This link carries a heavy robot's forearm. Datum: the shoulder axis and the link's middle plane.

- Right: the drive's turning case, face at 163 mm, pilot 345 mm, sixteen M12 on a 370 mm circle, and a 12 mm dowel between two of them.
- Left: a bearing of 200 mm bore, from 76 to 100 mm, steadies a crank about 490 mm across that turns beside the link.
- Elbow axis 1,050 mm up: a housing 208 mm wide swings between two 80 mm pins, which you hold from outside. Its lever dips behind the link at full reach.
- A rod runs behind, 92 to 168 mm left.
- A 24 mm cable bundle goes up inside and over the elbow.
- Stops: on the turret, the frame that carries the link, two aluminium slugs lie 228 mm from the axis and 180 mm right. They stop the link 76° either way from upright; an overrun crushes one with up to 155 kN.
- Where the linkage folds, two 50 mm rubber buffers on the link's back meet the crank's pin boss and the rod's upper eye.

Peaks: 17.5 kN m about the shoulder, 12.25 kN m of twist from the robot's turn, 100 kN along the link from the rod. Wash-down; 400 a year.

Twist and bending together call for a closed box, and the crank beside it calls for a waist. A cored sand casting in ductile iron gives both in one piece.

Walls are 15 mm. Beside the crank the left wall stands at 68 mm; above it the box widens to 170 mm and ends in the fork. In the closed waist, 228 × 269 mm, the shoulder's peak gives 17.5 kN m / 1.07 × 10⁶ mm³ = 16 MPa. Below 235 mm the back is open over 159 mm, where the cables come in; just above the drive's flange that leaves about 0.61 × 10⁶ mm³, so 29 MPa. An overrun onto a stop, 155 kN × 228 mm = 35 kN m, gives up to 58 MPa there, which ductile iron bears. These figures are for bending alone: with its back open, the box is also much weaker there against the 12.25 kN m of twist. That stress has not been worked out and is still to be tested.

The fork's floor is the critical place, as an open end would let the box twist. It has only a round, lipped hole for the cables and a notch for the lever with 18 mm corners. Stress there is estimated at 135 MPa at the drives' peak, and a hard stop of the robot's turn may more than double it; both are still to be tested.

Each pin is held over about 66 mm. The fork's bores are ground in line, and the drive's seat is ground true to the bearing's spigot. Outer bosses are cored from behind, so that the thin wall can feed them. Openings in the back give access to the cable clamps.

CAD program (build123d, mm):

```python
"""Lower arm."""

import math
from collections import namedtuple
from build123d import *

SHOULDER_X, SHOULDER_Z, ARM, CRANK = 370, 950, 1050, 400
RANGES = {"J1": (-180, 180), "J2": (-75, 75), "J3": (-121, 90), "J4": (-360, 360), "J5": (-125, 125), "J6": (-360, 360)}  # J2 from upright, J3 from level
FOLD = 64  # the controller keeps J2 + J3 within this each way, which gives the reach
OVERRUN = 1  # the stops are met this many degrees beyond each limit
STOCK, DRAFT, LEAD = 3, 1.5, 0.8  # machining stock on castings, draft, lead-in chamfer
PLAY = 0.04
RING_TIGHT = 0.02
PITCH = {3: 0.5, 4: 0.7, 5: 0.8, 6: 1, 8: 1.25, 10: 1.5, 12: 1.75, 16: 2, 20: 2.5}
TOOLING = 6.6  # holes that hold a casting on the mill
DOWELS = {8: 20, 12: 30}  # ISO 2338: length by diameter
DOWEL_FLOAT = 1  # each way along a slot
SHEET_T = 3.04
CHEEK_R = 250
CASE_Y = 163
CASE_PILOT = 345
CASE_SCREW_R = 185
CASE_SCREWS = 16
DISC_R, ARM_PARTING, ARM_RIGHT, ARM_LEFT, ARM_WAIST, ARM_WALL = 244, -125, -160, 170, 68, 15
ARM_FRONT, ARM_BACK, ARM_KNEE = 191, -78, 633
CRANK_Y = 76
CRANK_BOSS_R = 66
ROD_Y = 130
FORK_IN = 109
FORK_OUT = 212
FORK_R = 93
ELBOW_PIN_D = 80
CAP_SCREW_R = 64
CRANK_BEARING = (200, 250, 24)
GLAND = 1.6
GLAND_W = 2.8
Buffer = namedtuple("Buffer", "d height thread stud")
BUFFER = Buffer(50, 25, 10, 18)  # where the linkage folds
Hole = namedtuple("Hole", "at d depth kind pitch", defaults=("drill", 0))  # at: its mouth; kind: drill, tooling, flat, ream, bore, dowel, tap, tap through
Seat = namedtuple("Seat", "at d inner height fit mouth bevel", defaults=(0, STOCK, None, 0, False))  # a milled ring; at: its floor, which a bevel slopes by 45 degrees; fit: bore or spigot
Flat = namedtuple("Flat", "at length width height radius", defaults=(STOCK, 10))  # a milled pad or pocket; at: its floor
Oval = namedtuple("Oval", "at straight radius")  # the middle line of a milled O-ring groove; at: its floor
Gland = namedtuple("Gland", "at bore width depth")  # a round, milled O-ring groove; at: its mouth


def level(z, way=1, x=0, y=0):
    return Plane((x, y, z), (1, 0, 0), (0, 0, way))


def side(y, way, x=0, z=0):
    return Plane((x, y, z), (1, 0, 0), (0, way, 0))


def end(x, way, y=0, z=0):
    return Plane((x, y, z), (0, 0, 1), (way, 0, 0))


def shifted(plane, x=0, y=0, z=0, turn=0):
    return Plane(plane.location * Pos(x, y, z) * Rot(0, 0, turn))


def polar(r, angle):
    return r * math.cos(math.radians(angle)), r * math.sin(math.radians(angle))


def ring(plane, r, angles, start=0):
    angles = [start + 360 * k / angles for k in range(angles)] if isinstance(angles, int) else angles
    return [shifted(plane, *polar(r, a)) for a in angles]


def radial(r, z, angle=0):
    return Plane((*polar(r, angle), z), (0, 0, 1), (*polar(1, angle), 0))


def mirrored(points):
    return [*points, *[(x, -y, *r) for x, y, *r in reversed(points)]]


def tapped(planes, size, depth, through=False):
    return [Hole(p, size, depth, "tap through" if through else "tap", PITCH[size]) for p in planes]


def grease_way(port, depth):
    """The M10x1 seat of a nipple, and the hole that leads on from it."""
    return [Hole(port, 10, 7, "tap", 1), Hole(port, 5, depth)]


def tooling(planes, depth, d=TOOLING):
    return [Hole(p, d, depth, "tooling") for p in planes]


def dowel_slot(face, r, d, angle=0):
    """The radial slot for a reducer's dowel, which clocks the flange and leaves the centring to the pilot"""
    depth = DOWELS[d] / 2 + 1
    return Flat(shifted(shifted(face, turn=angle), r, 0, -depth), d + 2 * DOWEL_FLOAT, d + PLAY, depth, d / 2 - 1)


def witness(plane):
    """The dimple that lines up with a notch on the turret at the link's zero"""
    return Hole(plane.offset(1), 3, 2.5)


def outline(points):
    """A polygon of (x, y) or (x, y, corner radius)."""
    with BuildSketch() as sketch:
        Polygon(*[p[:2] for p in points], align=None)
        for x, y, *r in points:
            if r:
                fillet(sketch.vertices().sort_by_distance((x, y, 0))[0], r[0])
    return sketch.sketch


def disc(r, x=0, y=0):
    with BuildSketch() as sketch:
        with Locations((x, y)):
            Circle(r)
    return sketch.sketch


def oblong(x0, x1, y0, y1, *r):
    return outline([(x0, y0, *r), (x1, y0, *r), (x1, y1, *r), (x0, y1, *r)])


def raised(sketch, plane, height, draft=0, edge=0):
    """A sketch drawn out from a plane, with draft and a rounded far edge."""
    way = plane.z_dir * math.copysign(1, height)
    face = (plane * sketch).face()
    with BuildPart() as part:
        extrude(face if face.normal_at().dot(way) > 0 else -face, abs(height), taper=draft)
        if edge:
            fillet(part.faces().sort_by(Axis((0, 0, 0), way))[-1].edges(), edge)
    return part.part


def across(sketch, y0, y1, draft=0, edge=0):
    """A side view (x, z) drawn out from y0 to y1."""
    return raised(sketch, side(y0, -1), y0 - y1, draft, edge)


def spun(points, plane=Plane.XY):
    """A half section (r, z) revolved about the plane's z."""
    with BuildPart() as part:
        revolve(Plane.XZ * outline(points), Axis.Z)
    return part.part.moved(plane.location)


def barrel(r, z0, z1, plane=Plane.XY, bore=0):
    return spun([(bore, z0), (r, z0), (r, z1), (bore, z1)], plane)


def tap_drill(hole):
    """Diameter and full depth of the hole before tapping, or before reaming for a dowel."""
    if hole.kind == "dowel":
        return hole.d - 0.1, hole.depth + 1
    return round(hole.d - hole.pitch + 0.01, 1), hole.depth + (2 * hole.pitch if hole.kind == "tap" else 0)


def cutter(cut):
    """The room that a hole, seat, flat, gland or oval takes out."""
    if isinstance(cut, Gland):
        return barrel(cut.bore / 2 + cut.width, -cut.depth, 0.5, cut.at, cut.bore / 2)
    if isinstance(cut, Flat):
        return raised(oblong(-cut.length / 2, cut.length / 2, -cut.width / 2, cut.width / 2, cut.radius), cut.at, cut.height + 0.5)
    if isinstance(cut, Oval):
        with BuildPart() as channel:
            with BuildSketch(cut.at):
                SlotCenterToCenter(cut.straight, 2 * cut.radius + GLAND_W)
                SlotCenterToCenter(cut.straight, 2 * cut.radius - GLAND_W, mode=Mode.SUBTRACT)
            extrude(amount=GLAND + 0.5)
        return channel.part
    r = cut.d / 2
    if isinstance(cut, Seat):
        i, top, m = cut.inner / 2, cut.height + 0.5, cut.mouth
        wall = [(r, m - LEAD), (r + LEAD, m), (r, m)] if m and cut.fit == "bore" else []
        core = [(i, m), (i - LEAD, m), (i, m - LEAD)] if m and cut.fit == "spigot" else []
        return spun([(i, 0), (r, (i - r) * cut.bevel), *wall, (r, top), (i, top), *core], cut.at)
    if cut.kind in ("tap", "dowel"):
        d, depth = tap_drill(cut)
        return spun([(0, 0), (r, 0), (r, -cut.depth), (d / 2, -cut.depth), (d / 2, -depth), (0, -depth - 0.3 * d)], cut.at)
    return spun([(0, 0), (r, 0), (r, -cut.depth), (0, -cut.depth - (0.3 * cut.d if cut.kind in ("drill", "tooling") else 0))], cut.at)


def cored(body, cores):
    with BuildPart() as part:
        add(body)
        for core in cores:
            add(core, mode=Mode.SUBTRACT)
    return part.part


SLUG_L = 50
SLUG_R, SLUG_Y, SLUG_ANGLE = 228, 180, 15  # the angle from the middle of a slug to the middle of its block on the turret


def slug_foot(angle, sense):
    """From the shoulder's axis, where a slug stands that has its middle at this angle; x points outward, z along the circle."""
    return Rot(0, -angle, 0) * Pos(SLUG_R, 0, -sense * SLUG_L / 2)


J2_BLOCK = -103
J2_SLUGS = {s: Plane(Pos(SHOULDER_X, -SLUG_Y, SHOULDER_Z) * slug_foot(J2_BLOCK + s * SLUG_ANGLE, s) * level(0, s).location) for s in (1, -1)}
INDEX_ANGLE = 56
ARM_BOSS_H = 8
ARM_BOSS_T, ARM_PAD_W = 19, 16  # the bosses are cored from behind and the pads inside are narrow, so that the wall feeds them
ARM_BOSSES = [side(ARM_RIGHT - ARM_BOSS_H, -1, x, z) for x, z in ((95, 772), (9, 828), (51, 680), (-41, 736), (150, 300), (70, 310), (-10, 320))]
ARM_RECESSES = [p.offset(-ARM_BOSS_T) for p in (*ARM_BOSSES, side(ARM_RIGHT - ARM_BOSS_H, -1, 134, 405))]  # behind the bosses, and where the ribs meet
ARM_CLIPS = [Plane((158, -25, 470), (0, 1, 0), (-1, 0, 0)), Plane((140, 66, 680), (0, 1, 0), (-1, 0, -0.29))]  # inside the front wall
HAND_HOLES, ARM_COVER_Z, ARM_COVER_Y = ((0, 470), (20, 640)), 570, 20
ARM_COVER_HOLES = [(x, y) for x in (-148, 0, 148) for y in (-106, 106)]
FORK_FACES = {s: side(s * FORK_OUT, s, 0, ARM) for s in (1, -1)}
ARM_STOPS = {s: Plane(Rot(0, -limit - s * OVERRUN, 0) * Pos(-SHOULDER_X, 0, -SHOULDER_Z) * p.offset(SLUG_L).location) for (s, p), limit in zip(J2_SLUGS.items(), RANGES["J2"][::-1])}
NOTCH_LEAN, NOTCH_R = 28, 18  # the notch for the elbow's lever has round corners
HARNESS_HOLE, HARNESS_HOLE_R = Plane(Pos(54, 30, 886) * Rot(0, -23.5, 0)), 32  # in the fork's floor, which closes the box against twist
ARM_EARTH = end(158, -1, 24, 478)
FORK_PORT_Y = 182
FORK_PORTS = [Plane(side(s * FORK_PORT_Y, -1, 0, ARM).location * radial(FORK_R - drafted, 0, 200).location) for s, drafted in ((1, 6), (-1, 1.5))]  # each feeds an elbow bearing through its pin
SPARE_TAP = side(ARM_LEFT, 1, 9, 921)  # for a user's hose clip; a screw blanks it
ARM_TAPS = [side(ARM_RIGHT, -1, x, 475) for x in (15, 75)]
LINK_SLOTS = {s: dowel_slot(side(s * CASE_Y, s), CASE_SCREW_R, 12, 180 / CASE_SCREWS) for s in (1, -1)}  # of the crank and of the arm
LINK_SEATS = {s: (Seat(side(s * CASE_Y, s), 416, 330), Seat(side(s * (CASE_Y - 32), s), CASE_PILOT, 310, 32, "bore", 32)) for s in (1, -1)}  # for their reducers
ARM_SPIGOT = Seat(side(CRANK_Y, 1), 242, CRANK_BEARING[0] + RING_TIGHT, CRANK_BEARING[2] - 1, "spigot", CRANK_BEARING[2] - 1)
LOWER_ARM_CUTS = [
    LINK_SLOTS[-1], *tapped([ARM_EARTH], 4, 8), *[hole for p in FORK_PORTS for hole in grease_way(p, FORK_R - ELBOW_PIN_D / 2)], witness(side(ARM_RIGHT, -1, *polar(CHEEK_R + 4, INDEX_ANGLE))),
    *LINK_SEATS[-1], Seat(side(CRANK_Y + CRANK_BEARING[2] - 1, 1), 216, 140), ARM_SPIGOT, *tapped([SPARE_TAP], 8, 18), *tapped(ARM_TAPS, 6, 9),
    *[c for face in FORK_FACES.values() for c in (Seat(face, 196, 60), Seat(face.offset(-72), ELBOW_PIN_D, 50, 72, "bore", 72), *tapped(ring(face, CAP_SCREW_R, 6), 8, 20))],
    *tapped(ring(side(-CASE_Y, -1), CASE_SCREW_R, CASE_SCREWS), 12, 24), *tapped(ARM_BOSSES, 10, ARM_BOSS_T + 1, True),
    *tooling(ring(side(ARM_RIGHT, -1), 226, (-20, 200, 270)), 36), *tooling([side(y, s, x, 930) for y, s in ((ARM_RIGHT, -1), (ARM_LEFT, 1)) for x in (-45, 40)], 63)]


def arm_back(z, y):
    """A place on the drafted back of the arm."""
    lean = math.radians(DRAFT)
    return Plane((ARM_BACK + (y - ARM_PARTING) * math.tan(lean), y, z), (0, 0, 1), (-math.cos(lean), math.sin(lean), 0))


ARM_COVER_FACE = arm_back(ARM_COVER_Z, ARM_COVER_Y)
FOLD_Z, FOLD_X = polar(CRANK, 90 - FOLD - OVERRUN)  # where the rod's eyes lie when the linkage is folded either way
FOLD_BUFFERS = [end(BUFFER.height + CRANK_BOSS_R - 0.5 - FOLD_X, -1, 30, FOLD_Z), arm_back(ARM - FOLD_Z, ROD_Y - 12).offset(SHEET_T)]  # for the crank's boss and the rod's upper eye
LOWER_ARM_CUTS += tapped([shifted(ARM_COVER_FACE, *p, 1) for p in ARM_COVER_HOLES], 6, 11.5) + tapped(ARM_CLIPS, 6, 12)
LOWER_ARM_CUTS += tapped(FOLD_BUFFERS[:1], BUFFER.thread, 28, True) + tapped([FOLD_BUFFERS[1].offset(1 - SHEET_T)], BUFFER.thread, ARM_WALL + 2, True)


def arm_beam(inset):
    """The arm's box beam, or with an inset the room in it. It narrows on the left to pass the crank."""
    front, back = ARM_FRONT - inset, ARM_BACK + inset
    top = [(back, 826, 24), (99, 896, 24)] if inset else [(back, ARM, 26), (72, ARM, 26)]
    view = outline([*top, (front, ARM_KNEE, 300), (front, -front, front - 4), (back, -front, 26)])
    waist = outline([(-300, ARM_WAIST - inset), (285 + inset / 2, ARM_WAIST - inset, 40), (410 + inset / 2, ARM_LEFT - inset, 40), (1200, ARM_LEFT - inset), (1200, 300), (-300, 300)])
    with BuildPart() as beam:
        add(across(view, ARM_PARTING, ARM_LEFT + 10, DRAFT))
        extrude(end(300, -1) * waist, 600, mode=Mode.SUBTRACT)
        fillet([e for e in beam.edges() if e.bounding_box().min.Y > 0 and e.bounding_box().size.Z + e.bounding_box().size.Y > 1], 10 if inset else 15)
        add(across(view, ARM_PARTING, ARM_RIGHT + inset, DRAFT, 10 if inset else 15))
    return beam.part


def lower_arm_body():
    out, spigot = FORK_OUT + STOCK, CRANK_Y + CRANK_BEARING[2] - 1 + STOCK
    with BuildPart() as body:
        add(arm_beam(0))
        add(spun([(0, -CASE_Y - STOCK), (203, -CASE_Y - STOCK), (205, ARM_RIGHT), (DISC_R - 1, ARM_RIGHT, 4), (DISC_R, ARM_PARTING), (214, ARM_PARTING + 1), (208, -110, 5), (0, -110)], side(0, 1)))
        add(spun([(0, -out), (FORK_R - 3, -out), (FORK_R, ARM_PARTING), (FORK_R - 7, out), (0, out)], side(0, 1, 0, ARM)))
        add(spun([(0, 60), (110, 60), (108, CRANK_Y + STOCK), (104, CRANK_Y + STOCK), (103, spigot), (0, spigot)], side(0, 1)))
        add([raised(disc(17), p.offset(-14), 14, 10, 2) for p in ARM_BOSSES])
        add(raised(disc(BUFFER.d / 2 + 1), FOLD_BUFFERS[0], -20))
        add(across(outline([polar(212, -4), (*polar(262, -3), 6), (*polar(274, 19), 200), (*polar(262, 42), 6), polar(212, 44), (*polar(233, 20), 200)]), ARM_PARTING, -SLUG_Y - 14, DRAFT))  # cam
        add([raised(oblong(-17, 17, *sorted((-15 * s, 50 * s)), 2), p, 64) for s, p in ARM_STOPS.items()])  # its end, and a second lug, meet the J2 slugs
        add(across(outline([(141, 442), (150, 318), (137, 318), (130, 398), (-44, 405), (-44, 418), (129, 411), (128, 442)]), ARM_RIGHT + 2, ARM_RIGHT - 4, 10))  # ribs
        add(spun([(0, -170), (170, -170), (168, 34 - CASE_Y), (0, 34 - CASE_Y)], side(0, 1)), mode=Mode.SUBTRACT)
    return body.part


def lower_arm_cores():
    with BuildPart() as core:
        add(arm_beam(ARM_WALL))
        add(barrel(212, -200, -110, side(0, 1)), mode=Mode.SUBTRACT)
        add(across(outline([(100, -95), (215, -205), (215, -270), (-130, -270), (-130, 235), (-40, 235, 20), (-40, 0)]), -110, ARM_WAIST - ARM_WALL - 4))
        with BuildSketch(side(ARM_WAIST + 10, -1)):
            add(outline([(100, -95), (215, -205), (215, -270), (-130, -270), (-130, -60)]))
            Circle(150, mode=Mode.SUBTRACT)
        extrude(amount=40)
        add(barrel(78, 20, 130, side(0, 1)))
        add(across(oblong(-90, -40, -45, 45), 20, 60))  # the back wall ends bluntly at this opening
        add(across(outline([(-130, 816), (160, 942), (160, 1190), (-130, 1190)]), -FORK_IN, FORK_IN))
        r = ELBOW_PIN_D / 2
        add(spun(mirrored([(0, 250), (r - STOCK, 250), (r - STOCK, 148), (r + 4, 141)]), side(0, 1, 0, ARM)))
        add(raised(oblong(-130, 0, -HOUSING_Y - 4, -52, NOTCH_R), Plane(Pos(0, 0, 876) * Rot(0, NOTCH_LEAN, 0) * level(0, -1).location), 280))  # notch for the elbow's lever at full reach
        add(spun([(0, -36), (HARNESS_HOLE_R, -36), (HARNESS_HOLE_R + 8, -16, 10), (HARNESS_HOLE_R, 0, 20), (HARNESS_HOLE_R + 8, 16), (0, 16)], HARNESS_HOLE))  # way for the harness, with a rounded lip
        add([raised(oblong(-45, 45, -64, 64, 30), end(ARM_BACK - 10, 1, *p), 36) for p in HAND_HOLES])
        add([raised(oblong(-30, 14, -ARM_PAD_W / 2, ARM_PAD_W / 2, 4), p, -45) for p in ARM_CLIPS], mode=Mode.SUBTRACT)
        add(raised(disc(ARM_PAD_W / 2), ARM_EARTH, -30), mode=Mode.SUBTRACT)
        add([spun([(0, -5), (11, -5), (7, 0, 2), (0, 0)], p) for p in ARM_RECESSES])
    return [core.part]


HOUSING_Y = 100
blank = cored(lower_arm_body(), lower_arm_cores())
cuts = LOWER_ARM_CUTS

with BuildPart() as part:
    add(blank)
    for cut in cuts:
        if not isinstance(cut, Hole):
            add(cutter(cut), mode=Mode.SUBTRACT)
    for flat in (True, False):
        if holes := [cutter(c) for c in cuts if isinstance(c, Hole) and (c.kind == "flat") == flat]:
            add(holes, mode=Mode.SUBTRACT)

result = part.part
```
